A small locomotive's drive has an axle tube and a motor side by side. This part joins their rear ends. Origin: the axle's centre on the tube's end face; the motor axis is nominally 84 mm away.

- Axle side: tube flange 59 mm across in front, bearing housing behind with a 39.96 mm pilot passing through. Six M4 screws at radius 25, every 60°, one on the line to the motor.
- Motor side: flat end 107 mm across with a 39.96 mm pilot 3 mm long, nominally 0.5 mm in front of the tube's end face, the gap filled by a shim picked from 0.2 to 1 mm; four M4 screws at radius 47.5, at 45° to the centre line; two bolt heads 8.5 mm across at radius 47 on that line; sixteen 8 mm air outlets at radius 33, the first on that line.
- The motor may sit up to 0.5 mm off its nominal place and must not be forced.
- Load: 310 N at the axle bearing, in the plate's plane.
- A wheel turns 10 mm behind the tube's end face.
- Yearly need: 40.

One end has to locate and the other has to accept the motor where it lies. The 40 mm hole fits the bearing housing's pilot with 0.04 mm of play. At the motor the hole is 41 mm on a 39.96 mm pilot and the screw holes are 5 mm for M4, so the plate can shift 0.5 mm any way before it is clamped. The holes for the bolt heads are 10.5 mm.

The plate is laser-cut from 3 mm S235; only the locating hole is bored. The load lies in its plane, and 310 N on a 40 × 3 mm bearing area is 2.6 MPa, so ribs or bends would add nothing.

The outline is two arcs and their tangents: radius 30 mm covers the tube flange and radius 56 mm the motor's end. The sixteen 8 mm holes carry the motor's air straight through, with 4.9 mm of steel between neighbours.

CAD program (build123d, mm):

```python
"""Tie plate."""

import math
from build123d import *

M4_CLEAR = 4.5
MODULE = 1.5
PINION_TEETH, GEAR_TEETH = 20, 92
CENTRES = MODULE * (PINION_TEETH + GEAR_TEETH) / 2
PLATE_T = 3
MOTOR_PILOT_D = 40
TUBE_PCD = 50
TUBE_SCREWS = 6
REAR_PILOT_D = 40
TIE_R, TIE_MOTOR_R = 30, 56
TIE_SCREW_PCD = 95
TIE_FLOAT = 1  # the plate is located by the bearing housing alone, and clamped to the motor where that lies
TIE_BOLT_PCD = 94
TIE_BOLT_BORE = 9.5
VENTS, VENT_D, VENT_PCD = 16, 8, 66  # through the motor's end, shim and tie plate


def polar(radius, angle, x=0):
    return (x + radius * math.cos(math.radians(angle)), radius * math.sin(math.radians(angle)))


TUBE_HOLES = [polar(TUBE_PCD / 2, k * 360 / TUBE_SCREWS) for k in range(TUBE_SCREWS)]
TIE_HOLES = [polar(TIE_SCREW_PCD / 2, a) for a in range(45, 360, 90)]
TIE_BOLT_HOLES = [polar(TIE_BOLT_PCD / 2, a) for a in (0, 180)]
VENT_HOLES = [polar(VENT_PCD / 2, k * 360 / VENTS) for k in range(VENTS)]


def oval(axle_r, motor_r):
    """Two round ends, about the axle and about the motor, joined by their tangents."""
    touch = 90 + math.degrees(math.asin((axle_r - motor_r) / CENTRES))
    with BuildSketch() as outline:
        with BuildLine():
            ThreePointArc(polar(axle_r, -touch), (axle_r, 0), polar(axle_r, touch))
            Line(polar(axle_r, touch), polar(motor_r, touch, -CENTRES))
            ThreePointArc(polar(motor_r, touch, -CENTRES), (-CENTRES - motor_r, 0), polar(motor_r, -touch, -CENTRES))
            Line(polar(motor_r, -touch, -CENTRES), polar(axle_r, -touch))
        make_face()
    return outline.sketch


def motor_end_holes(pilot_d):
    """For the motor's pilot, screws, tie bolt heads and vents, about the motor."""
    with BuildSketch() as holes:
        Circle(pilot_d / 2)
        for places, d in ((TIE_HOLES, 4 + TIE_FLOAT), (TIE_BOLT_HOLES, TIE_BOLT_BORE + TIE_FLOAT), (VENT_HOLES, VENT_D)):
            with Locations(*places):
                Circle(d / 2)
    return holes.sketch


with BuildPart() as plate:
    extrude(oval(TIE_R, TIE_MOTOR_R), amount=PLATE_T)
    Hole(REAR_PILOT_D / 2)
    with Locations(*TUBE_HOLES):
        Hole(M4_CLEAR / 2)
    extrude(Pos(-CENTRES, 0) * motor_end_holes(MOTOR_PILOT_D + TIE_FLOAT), amount=PLATE_T, dir=(0, 0, 1), mode=Mode.SUBTRACT)

result = plate.part
```
